A resolver's rotor with an 8 mm bore sits on the tail of a motor shaft, and the shaft ends 0.5 mm inside it. An M4 screw in the shaft's end, with a 7 mm head, must clamp the rotor's flat end face with 3 kN through this piece, at up to 6,000 rpm. Round it stands a fixed wall of 17.8 mm inside diameter, and a fixed floor lies 8 mm from the rotor's face, of which the screw's head takes 4 mm; the yearly need is 8,000.

The screw's head is smaller than the bore it has to clamp across, so the washer works as a bridge, and its thickness is the real question.

The head presses at about 3 mm radius and the rotor answers at about 5.1. Each radial section then carries 3,000 × 2.1 / 2π = 1,000 N mm. At 3 mm thickness and 4.25 mm width that gives 157 MPa on average. The stress rises toward the hole as the radius falls, and reaches 157 × 4.25 / (2.25 × ln(6.5 / 2.25)) = 280 MPa at its edge, where free-cutting bar yields at about 400 MPa. At 2 mm the edge would see about 630 MPa and yield, which also rules out a thin standard washer. With 3 mm, the screw's head still clears the floor by 1 mm.

The outside is 13 mm, which gives 2.2 mm of bearing width on the rotor and 2.4 mm of air to the wall. The hole is 4.5 mm. It is turned from 11SMnPb30 bar in one short cycle and zinc-plated, with small chamfers on all edges.

The part in CadQuery (millimetres):

```python
"""Tail washer."""

import cadquery as cq

BREAK = 0.3
CLEAR = {2.5: 2.9, 3: 3.4, 4: 4.5}
RESOLVER_HUB_D = 13
TAIL_WASHER_T = 3


def bush(bore, outside, length, inner=BREAK, outer=BREAK):
    """The section of a ring with chamfered edges."""
    a, b = bore / 2, outside / 2
    return [(a, inner), (a + inner, 0), (b - outer, 0), (b, outer), (b, length - outer), (b - outer, length), (a + inner, length), (a, length - inner)]


def make_bush(*sizes):
    return cq.Workplane("XZ").polyline(bush(*sizes)).close().revolve(360, (0, 0, 0), (0, 1, 0))


TAIL_WASHER = (CLEAR[4], RESOLVER_HUB_D, TAIL_WASHER_T, 0.2, BREAK)

result = make_bush(*TAIL_WASHER)
```
